- Switch blade that opens a current transformer's circuit, 20 A, and must short the transformer before it does so.
- Datum: pivot, a 3 mm rivet; x toward the clip, y toward the front.
- Hinge post: two leaves 2 mm apart, 10 mm wide, centred on the pivot.
- Clip: centred at x 34, 10 mm wide; it grips a 2 mm blade at y 0.5.
- Shorting spring: centred at x −12, 9 mm wide. Its sloping lead-in first meets the side of a 2 mm blade at y −4.7.
- Travel is 90 degrees toward the front, with a stop at each end.
- Earthed cover: 48.5 mm in front of the pivot. Bare metal keeps 9.5 mm away from it when open.
- An insulating handle is moulded on in front of the clip and must not pull off.
- 12,000 a year.

One flat piece does the switching, the shorting and the stopping. It is blanked from 2 mm copper, to fit the post and the clip, and tinned. The bar is 10 mm wide, so 20 A gives 1 A/mm².

Behind the pivot stands a quarter-round lobe of 15 mm radius. As the knife opens, its corner sinks to 15 sin 18° = 4.6 mm, so it meets the spring at about 18 degrees. At the other end a toe reaches 17 mm behind the pivot line. Its inner corner rises to the clip's grip at about 33 degrees: 27 sin 33° − 17 cos 33° = 0.4 mm. The short is made well before the circuit opens.

The blade ends 37.5 mm from the pivot, which leaves 11 mm to the cover when open.

A peg, 4 mm in diameter and half-sheared 1 mm out of the sheet, meets the post's edge at 0 and at 90 degrees. The tang has a 3.1 mm hole that the handle's plastic fills, which locks it on.

The part in FreeCAD (millimetres):

```python
"""Shorting knife."""

import math

import FreeCAD as App
import Part
from FreeCAD import Vector

POST_V = 17
POLE_W = 10
KNIFE_T = 2
PEG_D = 4
PEG_H = 1
LOBE, LONG_TOE = 15, 17  # a shorting knife's toe stays in its clip until the lobe is fully on the spring
BLADE = 37.5  # from the pivot; open, its live end stays 10 behind the handle, which holds the cover off
RIVET_HOLE = 3.1
PEG = (POLE_W + PEG_D) / 2  # the peg meets the post's edge, shut and open
Z = Vector(0, 0, 1)


def pin(x, y, d, low, high):
    return Part.makeCylinder(d / 2, high - low, Vector(x, y, low))


def plate(edges):
    return Part.Face(Part.Wire(edges)).extrude(Z * KNIFE_T)


reach = 2 * POST_V

# bar, toe and tang, with a round end about the pivot
points = [(0, -5), (reach - 7, -5), (reach - 7, -LONG_TOE), (BLADE, -LONG_TOE), (BLADE, 8), (reach + 5, 10),
          (reach + 5, 20), (reach - 4, 20), (reach - 4, 5), (0, 5)]
outline = Part.makePolygon([Vector(x, y, 0) for x, y in points]).Edges
outline.append(Part.Arc(Vector(0, 5, 0), Vector(-5, 0, 0), Vector(0, -5, 0)).toShape())
bar = plate(outline)
corners = [e for e in bar.Edges if e.BoundBox.ZLength > KNIFE_T / 2 and e.CenterOfMass.x > 1]
bar = bar.makeFillet(0.9, corners)

# arm from the pivot to the peg, drawn along x and turned
arm_l = math.hypot(PEG, PEG)
arm = plate([
    Part.LineSegment(Vector(0, -4, 0), Vector(arm_l, -4, 0)).toShape(),
    Part.Arc(Vector(arm_l, -4, 0), Vector(arm_l + 4, 0, 0), Vector(arm_l, 4, 0)).toShape(),
    Part.LineSegment(Vector(arm_l, 4, 0), Vector(0, 4, 0)).toShape(),
    Part.LineSegment(Vector(0, 4, 0), Vector(0, -4, 0)).toShape(),
]).rotated(Vector(0, 0, 0), Z, -45)

lobe = Part.makeCylinder(LOBE, KNIFE_T, Vector(0, 0, 0), Z, 90).rotated(Vector(0, 0, 0), Z, 90)

knife = bar.fuse(arm).fuse(lobe).removeSplitter()

# pivot, and the key for the handle
for x, y in [(0, 0), (reach, 14)]:
    knife = knife.cut(pin(x, y, RIVET_HOLE, 0, KNIFE_T))

# peg: a disc pushed up part way through the sheet
knife = knife.fuse(pin(PEG, -PEG, PEG_D, KNIFE_T, KNIFE_T + PEG_H))
knife = knife.cut(pin(PEG, -PEG, PEG_D, 0, PEG_H))

result = knife.removeSplitter()
Part.show(result)
```
